- Top cover of a tracked mowing robot, lifted off for service. 150 a year. Positions: from the centre line, forward from the tracks' rear, height.
- Rests on three frame bows at 85, 319 and 810 forward. They are flat to about 337 either side, then fall at 28 degrees, with M6 threads at 368. Top surface at height 720.
- The tracks' inner edges are at 465 either side, up to height 711.
- Drive housings, 124 mm across, stick out sideways at 180 forward, height 549.
- The nose starts at 1040 forward and slopes down at 40 degrees; it has M6 nuts at 1017, at centre and 250 either side.
- An antenna post at 407 either side, 200 forward, held by two M5 screws from below. Its cable goes in through a grommet, in a 16 mm hole at 397 either side, 360 forward.
- A 380 × 320 hatch centred 505 forward, on ten screws 7.5 mm inside its edge.
- Rain, branches.

One person should be able to lift it, so it is 2 mm aluminium: about 7 kg, where steel would be 20. Four lengthwise bends give a flat top, two shoulders at 28 degrees to match the bows, and skirts that flare by 4 degrees and end at height 500. At the hem it is 917 mm wide, which leaves 7 mm to each track.

Each skirt has a 134 mm notch, open at the bottom, so the hood lifts straight up past the drive housings. The front edge overhangs the nose by 8 mm, and the shoulders and skirts are cut to follow its slope.

The hatch opening is 330 × 270 mm, which leaves a 25 mm rim for a seal and for pressed-in standoffs. Holes for the antenna posts and their cables sit on the shoulders.

It is laser-cut and bent on a brake, with its edges brushed to a 0.3 mm break in the flat.

CAD program (CadQuery, mm):

```python
"""Hood. The solid has x from the centre line, y forward from the hood's rear edge (10 forward of the tracks' rear), z up from its top surface (height 720).
Positions among the constants, such as HATCH_Y and SPROCKET_Z, count from the tracks' rear and the ground."""

import math
import cadquery as cq

SIDES = (-1, 1)  # left, right
CLEAR = {3: 3.2, 4: 4.5, 5: 5.5, 6: 6.6, 8: 9, 10: 11, 16: 17}  # clearance holes
EDGE_BREAK = 0.3  # brushed onto the cut edges of the sheets that a hand meets


def sin(degrees):
    return math.sin(math.radians(degrees))


def cos(degrees):
    return math.cos(math.radians(degrees))


def tan(degrees):
    return math.tan(math.radians(degrees))


SPROCKET_Y, SPROCKET_Z = 180, 549
CROSS_Y = (319, 1006)
POSTS_Y = (85, CROSS_Y[0], 810)
SKIN = 2
HOOD_Y, HOOD_Z, CROWN_X, EAVE_X, SKIRT_Z = 10, 720, 337, 447, 500
SHOULDER, FLARE = 28, 4
HOOD_SCREW_X, AXLE_NOTCH = 368, 134
KNEE_Y, RAKE, BROW, FRONT_LAP = 1040, 40, 8, 40  # sloping nose
FRONT_SCREWS = [(x, KNEE_Y - FRONT_LAP / 2 - 3) for x in (-250, 0, 250)]
HATCH_Y = 505
HATCH_W = 380
HATCH_L = 320
HATCH_RIM = 25
HATCH_EDGE = 7.5
HATCH_STANDOFF = 7.1
HATCH_WINDOW = (HATCH_W - 2 * HATCH_RIM, HATCH_L - 2 * HATCH_RIM, 15)
HATCH_SCREWS = [(u * (HATCH_W / 2 - HATCH_EDGE), v * (HATCH_L / 2 - HATCH_EDGE)) for u, v in [(k / 3, s) for k in (-3, -1, 1, 3) for s in SIDES] + [(s, 0) for s in SIDES]]
AERIAL_X = 407
AERIAL_Y = 200
MAST_SCREWS = [(-4, -7), (-4, 7)]
GROMMET_AT = (397, 360)


def sheet_holes(plane, thickness, d, spots):
    """Cutters for round holes through a sheet whose outer face is on plane."""
    return cq.Workplane(plane).pushPoints(spots).circle(d / 2).extrude(thickness + 1, both=True)


def panel(plane, outline, thickness):
    return cq.Workplane(plane).polyline(outline).close().extrude(thickness)


def fold(plane, a, b, angle, thickness):
    """A bend down from the edge a-b of a sheet on plane, with the metal to the right of it; the inside radius is one thickness.
    Returns the bend and the next flange's plane: origin at a, x along the bend, y away from it."""
    a, b = plane.toWorldCoords(a), plane.toWorldCoords(b)
    up, along = plane.zDir, (b - a).normalized()
    bend = (
        cq.Workplane(cq.Plane(a, along, along.cross(up)))
        .rect((b - a).Length, thickness, centered=False)
        .revolve(angle, (0, -thickness), (-1, -thickness))
    )
    out = up * cos(angle) + up.cross(along) * sin(angle)
    return bend, cq.Plane(a - up * thickness + out * thickness, along, out)


def is_cut_edge(edge, part, thickness):
    """Where a sheet's two faces meet its outline, slots and windows at a square corner. Round holes and the corners' reliefs are left out."""
    if edge.IsClosed() or (edge.geomType() == "LINE" and edge.Length() <= thickness + 0.01):
        return False
    ways = [face.normalAt(edge.positionAt(0.5)) for face in edge.ancestors(part, "Face").Faces()]
    return abs(ways[0].dot(ways[-1])) < 0.01


def setback(angle, thickness):
    """From the outer faces' corner to where the bend begins."""
    return 2 * thickness * tan(angle / 2)


def on_shoulder(x, y):
    """A place on the hood's left shoulder: z out of it, x down the slope."""
    return cq.Plane((-x, y - HOOD_Y, -(x - CROWN_X) * tan(SHOULDER)), (-cos(SHOULDER), 0, -sin(SHOULDER)), (-sin(SHOULDER), 0, cos(SHOULDER)))


brushed = True

eave = 90 - FLARE - SHOULDER
flat, length = CROWN_X - setback(SHOULDER, SKIN), KNEE_Y + BROW - HOOD_Y
top = cq.Plane((0, 0, -SKIN), (1, 0, 0), (0, 0, 1))
shoulder = (EAVE_X - CROWN_X) / cos(SHOULDER) - setback(SHOULDER, SKIN) - setback(eave, SKIN)
skirt = (HOOD_Z - (EAVE_X - CROWN_X) * tan(SHOULDER) - SKIRT_Z) / cos(FLARE) - setback(eave, SKIN)
at_eave = length + (EAVE_X - CROWN_X) * tan(SHOULDER) / tan(RAKE)
at_hem, axle = length + (HOOD_Z - SKIRT_Z) / tan(RAKE), skirt - (SPROCKET_Z - SKIRT_Z) / cos(FLARE)

crown_bend, roof = fold(top, (-flat, 0), (-flat, length), SHOULDER, SKIN)
eave_bend, side = fold(roof, (0, shoulder), (at_eave, shoulder), eave, SKIN)
hem = (
    cq.Sketch()
    .polygon([(0, 0), (at_eave, 0), (at_hem - 15, skirt - 15 * tan(RAKE)), (at_hem - 15, skirt), (0, skirt), (0, 0)])
    .push([(SPROCKET_Y - HOOD_Y, axle + skirt / 2)])
    .slot(skirt, AXLE_NOTCH, angle=90, mode="s")
    .reset()
    .vertices(">Y")
    .fillet(6)
)
hood = (
    panel(top, [(-flat, 0), (0, 0), (0, length), (-flat, length)], SKIN)
    .union(crown_bend)
    .union(panel(roof, [(0, 0), (length, 0), (at_eave, shoulder), (0, shoulder)], SKIN))
    .union(eave_bend)
    .union(cq.Workplane(side).placeSketch(hem).extrude(SKIN))
)
for d, x, y, spots in [(CLEAR[6], HOOD_SCREW_X, y, [(0, 0)]) for y in POSTS_Y] + [(CLEAR[5], AERIAL_X, AERIAL_Y, MAST_SCREWS), (16, *GROMMET_AT, [(0, 0)])]:
    hood = hood.cut(sheet_holes(on_shoulder(x, y), SKIN, d, spots))
hood = hood.mirror("YZ", union=True)

window_w, window_l, window_r = HATCH_WINDOW
window = (
    cq.Workplane("XY")
    .center(0, HATCH_Y - HOOD_Y)
    .rect(window_w, window_l)
    .extrude(SKIN + 1, both=True)
    .edges("|Z")
    .fillet(window_r)
)
hood = (
    hood.cut(window)
    .cut(sheet_holes("XY", SKIN, HATCH_STANDOFF, [(x, y + HATCH_Y - HOOD_Y) for x, y in HATCH_SCREWS]))
    .cut(sheet_holes("XY", SKIN, CLEAR[6], [(x, y - HOOD_Y) for x, y in FRONT_SCREWS]))
)
if brushed:
    part = hood.val()
    hood = hood.edges().filter(lambda edge: is_cut_edge(edge, part, SKIN)).chamfer(EDGE_BREAK)

result = hood
```
